- Locks a screwed nose sleeve in the body of a hand riveter, so that the sleeve keeps its setting through thousands of pulls.
- Sleeve: outside thread M22 x 1. With the sleeve at its normal setting, 7.3 mm of full thread stands out ahead of the body.
- Body: a flat aluminium face 30 mm across, with a 22 mm threaded hole.
- The user must be able to loosen it, turn the sleeve and tighten it again with a common spanner.
- Load: in the worst case the whole 9,000 N of a pull presses it on the body.
- Workshop and outdoor use.
- 10,000 a year.

Hexagon bar, 30 mm across flats, gives the spanner its flats without milling and just covers the body's face. On a bar lathe the nut is faced, bored, threaded, chamfered at both ends and parted off, which keeps its seats square to the thread; then it is tumbled and chrome plated. Free-cutting steel is strong enough and quick to machine.

At 6 mm thick it has six turns of thread and leaves 1.3 mm for screwing the sleeve further in.

If the full pull passes through it, the seat between 22 and 30 mm carries 9,000 / 327 = 28 MPa, which the aluminium bears easily. The corners are chamfered at both ends, so either face can go against the body and neither cuts into it.

The part in OpenSCAD (millimetres):

```openscad
// Lock nut.

$fn = 96;

SLEEVE_THREAD = 22;
LOCK_AF = 30;
LOCK_T = 6;

eps = 0.01;


// Revolves (radius, z) points about z.
module turned(points) {
    rotate_extrude()
        polygon(points);
}


// A hexagon with its corners chamfered at both ends.
module hexagon(flats, z0, z1) {
    corner = flats / 2 / cos(30) + 0.01;
    drop = (corner - flats / 2) * tan(30);

    intersection() {
        translate([0, 0, z0])
            cylinder(h = z1 - z0, d = flats / cos(30), $fn = 6);
        turned([
            [0, z0],
            [flats / 2 - 0.05, z0],
            [corner, z0 + drop],
            [corner, z1 - drop],
            [flats / 2 - 0.05, z1],
            [0, z1]
        ]);
    }
}


difference() {
    hexagon(LOCK_AF, 0, LOCK_T);
    translate([0, 0, -eps])
        cylinder(h = LOCK_T + 2 * eps, d = SLEEVE_THREAD);
}
```
